In the head of an electronic pipette, this part keeps the setting wheel on the cap and guides the push button through the wheel's centre. Heights are from the cap's top face.
- Cap: M6 x 0.75 internal thread from -1.2 to 3.5 mm, in a boss that ends at 3.5 mm.
- Wheel: web from 3.5 to 5.5 mm with a 7.2 mm bore. It turns freely and cannot lift off.
- Button: 16.4 mm across, travels 1 mm. Its hub is 4.4 mm across and ends at 5.3 mm. When pressed, its underside comes down to 7.0 mm, within a diameter of 13.2 mm.
- Stem fixed in the button: 2.5 mm across. Its 4 mm head stops against this part at -1.2 mm.
- Button spring: 3.5 mm outside, standing at 1.3 mm.
- A 5 N press at the button's edge must not jam it.
- Screwed in from above at assembly; 10,000 a year.

A thumb rarely presses the middle of a button, so guidance decides the shape. The column guides the hub at its top and the stem at its foot, 8.05 mm apart, with 0.1 mm of clearance at each. A 5 N press at the edge, 8.2 mm off the axis, puts 5 x 8.2 / 8.05 = 5.1 N sideways on each guide. Acetal slides on steel and plastic with little friction, and it moulds accurately.

The bore steps down from 4.6 to 3.8 to 2.7 mm, for hub, spring and stem. The lower step is the spring's seat. The upper one is at 4.0 mm, 0.3 mm below the pressed hub.

Outside, a 7 mm neck carries the wheel. Its shoulder seats on the cap's boss, so tightening the thread never clamps the wheel, which keeps 0.2 mm of play under the head. The head is a hexagon 9 mm across flats, to be driven by a socket. It overlaps the wheel's bore by 0.9 mm and stays 0.15 mm under the pressed button.

The part in CadQuery (millimetres):

```python
"""Column."""

from math import cos, radians
import cadquery as cq

CAP_DECK = -1.2
BUTTON_TRAVEL = 1
ARBOR_H = 3.5
COLUMN_D = 7
COLUMN_THREAD = 6
COLUMN_AF = 9
COLUMN_HEAD = (5.7, 6.85)
STEM_D = 2.5
SPRING_SEAT = 1.3
HUB_D, HUB_Z, GUIDE_PLAY = 4.4, 5.3, 0.1  # the column guides the button's hub at its top and the stem at its foot
BUTTON_SPRING = (0.25, 3.5, 4, 6.5, HUB_Z - SPRING_SEAT)

(neck, top), step = COLUMN_HEAD, HUB_Z - BUTTON_TRAVEL - 0.3

column = (
    cq.Workplane("XY", origin=(0, 0, neck))
    .polygon(6, COLUMN_AF / cos(radians(30)))
    .extrude(top - neck)
    .faces("<Z").workplane()
    .circle(COLUMN_D / 2)
    .extrude(neck - ARBOR_H)
    .faces("<Z").workplane()
    .circle(COLUMN_THREAD / 2)
    .extrude(ARBOR_H - CAP_DECK)
)
for d, floor in ((HUB_D + 2 * GUIDE_PLAY, step), (BUTTON_SPRING[1] + 0.3, SPRING_SEAT), (STEM_D + 2 * GUIDE_PLAY, CAP_DECK)):
    column = column.cut(cq.Workplane("XY", origin=(0, 0, floor)).circle(d / 2).extrude(top - floor))

result = column
```
